Two free-running wheels carry the rear of a robot vacuum cleaner. Each has a soft tyre on a hub; this is the hub.

- It turns on a fixed steel pin, 3 mm in diameter.
- The wheel runs in a closed pocket in the chassis, 14.7 mm wide at the pin and slightly narrower above. Neither tyre nor rim may rub on its walls.
- The tyre is 10 mm wide and 26 mm across outside, with a bore of 18.4 mm, and is stretched on from one side. It must not creep off toward the other.
- Load 50 N when the robot is set down hard, about 4 N while running, at up to 0.17 m/s.
- Hair and grit get into the pocket.
- 60,000 a year.

Light load and low speed allow a plain moulded bore on the pin, without a separate bearing. The bore's true part ends 6.2 mm from the boss's flange end, but the load acts at the tyre's middle, 7.3 mm from it. So the hub tilts, by about 0.75°, until the bore's far end touches the pin too. Of 50 N, the edge of the true part then takes 50 x (14 - 7.3) / (14 - 6.2) = 43 N. If that rests on only 1 mm of length, it is 43 / (3 x 1) = 14 MPa. ABS yields at about 40 MPa and bears that; its wear is to be tested, above all at this edge.

The rim is 19.1 mm across at most, which stretches the tyre by up to 0.7 mm and holds it. A flange of 21.4 mm stops it on one side. 

The central boss is 14 mm long and stands out at both ends, 1.2 mm beyond the flange and 1.7 mm beyond the rim. It touches the pocket first, at a small radius where rubbing costs little, and keeps the tyre off the walls.

A solid hub would sink and cool slowly. I use a 1.6 mm web at the flange and five thin ribs between boss and rim. The bore is 3.2 mm for the first 6 mm and then widens slightly, so that the core pulls out easily.

CAD program (CadQuery, mm):

```python
"""Idler hub. Its boss stands out at both ends, and keeps flange and tyre off the pocket's walls."""

from math import radians, tan
import cadquery as cq

FINE_DRAFT = 0.6
LEAD = 0.3
THIN = 1.6
PLAY = 0.2
IDLER_R = 13
TYRE = 3.5
HUB_W = 11.8
SPOKES = 5
SHAFT_D = 3
HUB_FLANGE = 1.6
HUB_SEAT = 5.5
IDLER_BOSS = (-0.7, 13.3)


def turned(profile):
    """Revolves (r, z) corners about the upright axis."""
    return cq.Workplane("XZ").polyline(profile).close().revolve(360, (0, 0), (0, 1))


def lean(length, draft=FINE_DRAFT):
    return abs(length) * tan(radians(draft))


def boss(d, root, tip):
    """A round post, or a drafted pocket, d across at its tip."""
    return turned([(0, root), (d / 2 + lean(tip - root), root), (d / 2, tip), (0, tip)])


def hole(d, mouth, end, lead=LEAD):
    """A cored hole with a lead-in at its mouth."""
    way = 1 if end > mouth else -1
    return turned([(0, mouth), (d / 2 + lead, mouth), (d / 2, mouth + way * lead), (d / 2, end), (0, end)])


def ribs(r0, r1, thick, root, tip, count):
    """Radial ribs about the axis."""
    return (
        cq.Workplane("XY", origin=(0, 0, root))
        .polarArray((r0 + r1) / 2, 0, 360, count)
        .rect(r1 - r0, thick)
        .extrude(tip - root, taper=FINE_DRAFT)
    )


def wheel_hub(wheel_r, boss_low, boss_high):
    r, web = wheel_r - TYRE, 0.5 + THIN
    body = turned([(0, boss_low), (3, boss_low), (3.2, 0.5), (r + 1.2, 0.5), (r + 1.15, HUB_FLANGE), (r + 0.05, HUB_FLANGE), (r - 0.1, HUB_W - 0.7),
                   (r - 0.4, HUB_W - 0.2), (r - 1.4, HUB_W - 0.2), (r - 1.6, web), (3.2, web), (3.05, boss_high), (0, boss_high)])
    return body.union(ribs(2.6, r - 0.9, 1.2, web - 0.5, HUB_W - 2, SPOKES))


result = (
    wheel_hub(IDLER_R, *IDLER_BOSS)
    .cut(hole(SHAFT_D + PLAY, IDLER_BOSS[0], HUB_SEAT))
    .cut(boss(SHAFT_D + PLAY + 0.04, IDLER_BOSS[1], HUB_SEAT))
)
```
